Two of these lock the door of a wafer pod, one at the front and one at the back, so 20,000 are made a year. Measured from the door's centre and the port's face, a turning hub holds the arm's inner end in a slot 4.7 mm wide at 30.5 mm radius, and draws it in by 7 mm. The hub's wall, at 9.5 mm height and 33 to 35.5 mm radius, can also lift that end by 4.7 mm. The door's ledge, with its underside at 13 mm, is the fulcrum, 125 mm out. Below it, at x = ±65 mm, two rails on the door's floor, 14 mm wide and with their tops at 6.4 mm, carry the level arm. Notches guide it sideways: 16.6 mm wide in the door's rib at 50 mm out, and 21.2 mm wide in the rib at 116 mm and in the door's outer wall. The arm must press down with 40 N on the cover's sills, at 6 mm height and 136.2 to 139 mm out, through four windows 8 mm wide at x = ±57.5 and ±72.5 mm. It must not touch the sills while sliding, and must draw back inside the door's edge at 135.3 mm. It runs dry for years.

The arm is a lever that must not creep or shed dust, so it is moulded in carbon-filled PEEK. A 3 mm web with 2 mm edge ribs above and below makes a section 9 mm high, and the plan forks from a 16 mm stem to the two window pairs.

Rockers of 6 mm radius bear under the ledge. Lifting the nose by 4.7 mm tilts the arm by 3°. When level, the tips pass about 0.5 mm over the sills; their undersides are bevelled by the same 3°, so they lie flat once rocked.

The four tips are 5 mm wide, 1.5 mm a side inside the windows, and end at 141.5 mm; drawn in, they stop at 134.5 mm. At 10 N a tip, the root sees at most 10 × 5 / 7.5 = 6.7 MPa. The hub pin is 4.3 mm thick and tapers by 3° a side so that it can tilt in the slot. A rounded keel on the nose rides on the wall.

CAD program (build123d, mm):

```python
"""Latch arm. Lying level. A ribbed lever: lifting its nose rocks it under the ledge, and its four tips press on the sills."""

from math import radians, tan
from build123d import *

DRAFT, RIB_DRAFT = 1, 0.5


def pair(x, y):
    return [(x, y), (-x, y)]


FRONT_RIBS = (0, 65, 108)
LATCH_X, TIP_PITCH = FRONT_RIBS[1], 15
SILL = 6
LEDGE_Z = 15.5
DOOR_WALL = 2.5
RIBS_Y = (50, 116)
CAM_SHUT = 30.5
STROKE = 7
CAM_PIN, TRACK_W, RAMP_W = 4.3, 4.7, 2.6
RAMP_R = CAM_SHUT + TRACK_W / 2 + RAMP_W
HUB_Z = 2.8
ARM_T, ARM_RIB, ARM_RIB_H, NOSE_W, STEM_W, TIP_W, TIP_ROOT, TIP_END = 3, 2, 3, 8, 16, 5, 134.5, 141.5
FORK_W, HEEL = TIP_PITCH + TIP_W, RAMP_R + STROKE + 1.5
ROCK, ROCKER_R, ROCKER_W = 3, 6, 2.5
FULCRUM = (0, 125, LEDGE_Z - DOOR_WALL - ROCKER_R - 0.05)  # the rockers bear under the ledge
ARM_Z = SILL + (TIP_ROOT - FULCRUM[1]) * tan(radians(ROCK))  # underside of the level arm's web
ARM_TOP, KEEL_Z, KEEL_H = ARM_Z + ARM_T + ARM_RIB_H, ARM_Z + ARM_T, 1  # the nose's keel lies on the track's wall
SUB = Mode.SUBTRACT


def drafted(sketch, wide, narrow, angle=DRAFT):
    """The sketch at height wide, drawn in by the draft toward height narrow."""
    prisms = [Solid.extrude_taper(face, face.normal_at() * abs(narrow - wide), angle) for face in sketch.faces()]
    return Pos(0, 0, wide) * Part([p if p.center().Z * (narrow - wide) > 0 else p.mirror(Plane.XY) for p in prisms])


def peg(d, wide, narrow, angle=DRAFT):
    with BuildSketch() as plan:
        Circle(d / 2)
    return drafted(plan.sketch, wide, narrow, angle)


def block(length, width, wide, narrow, angle=RIB_DRAFT):
    with BuildSketch() as plan:
        Rectangle(length, width)
    return drafted(plan.sketch, wide, narrow, angle)


inner, outer, knee, low = LATCH_X - FORK_W / 2, LATCH_X + FORK_W / 2, RIBS_Y[1] - 8, ARM_Z - ARM_RIB_H
waist = RIBS_Y[0] + STROKE + 4
with BuildSketch() as plan:
    Polygon((0, HEEL), (STEM_W / 2, HEEL), (STEM_W / 2, waist), (outer, knee - 6), (outer, TIP_END), (inner, TIP_END), (inner, knee), (0, knee), align=None)
    Polygon((0, waist + 12), (inner - 12, knee - 9), (0, knee - 9), align=None, mode=SUB)
    mirror(about=Plane.YZ)
    fillet([v for v in plan.vertices() if v.Y < TIP_END - 1], 3)
web, crown = offset(plan.sketch, -ARM_RIB), Pos(0, 0, FULCRUM[2]) * Cylinder(ROCKER_R, FORK_W, rotation=(0, 90, 0))
with BuildPart() as arm:
    add([drafted(plan.sketch, KEEL_Z, ARM_TOP, RIB_DRAFT), drafted(plan.sketch, KEEL_Z, low, RIB_DRAFT)])
    add([drafted(web, ARM_TOP, ARM_Z + ARM_T, RIB_DRAFT), drafted(web, low, ARM_Z, RIB_DRAFT)], mode=SUB)
    with BuildSketch(Plane.XY.offset(low)), Locations(pair(LATCH_X, TIP_END)):
        RectangleRounded(TIP_PITCH - TIP_W, 2 * (TIP_END - TIP_ROOT) + 1, 1)
    extrude(amount=ARM_TOP, mode=SUB)
    with BuildSketch(Plane.YZ):  # the ribs run out toward the heel and the tips, which lie flat on the sills once rocked
        full, flat, bevel = FULCRUM[1] + 1.5, TIP_ROOT - 2, tan(radians(ROCK))
        Polygon((HEEL, low), (waist + 6, low), (waist - 6, ARM_Z), (HEEL, ARM_Z), align=None)
        Polygon((full, ARM_TOP), (flat, ARM_Z + ARM_T), (TIP_END, ARM_Z + ARM_T), (TIP_END, ARM_TOP), align=None)
        Polygon((full, low), (TIP_END, low), (TIP_END, ARM_Z + 1.3), (TIP_END - 1.5, ARM_Z + (TIP_END - 1.5 - TIP_ROOT) * bevel),
                (TIP_ROOT, ARM_Z), (flat, ARM_Z), align=None)
    extrude(amount=outer, both=True, mode=SUB)
    with Locations(pair(LATCH_X, FULCRUM[1])):  # rockers
        add(block(FORK_W - ARM_RIB, ROCKER_W, ARM_Z + ARM_T, LEDGE_Z) & crown)
    with BuildSketch(Plane.XZ.offset(-HEEL - 1)):  # the nose rides on the ramp with its round keel
        with BuildLine():
            arc = ThreePointArc((-NOSE_W / 2, KEEL_Z + KEEL_H), (0, KEEL_Z), (NOSE_W / 2, KEEL_Z + KEEL_H))
            Polyline(arc @ 1, *pair(NOSE_W / 2 - 0.1, ARM_TOP), arc @ 0)
        make_face()
    extrude(amount=HEEL + 1 - CAM_SHUT)
    with Locations((0, CAM_SHUT)):  # the pin is tapered, so that it can rock in the track
        add([peg(CAM_PIN, KEEL_Z, HUB_Z + 0.1, ROCK), peg(CAM_PIN, KEEL_Z, ARM_TOP)])

result = arm.part
```
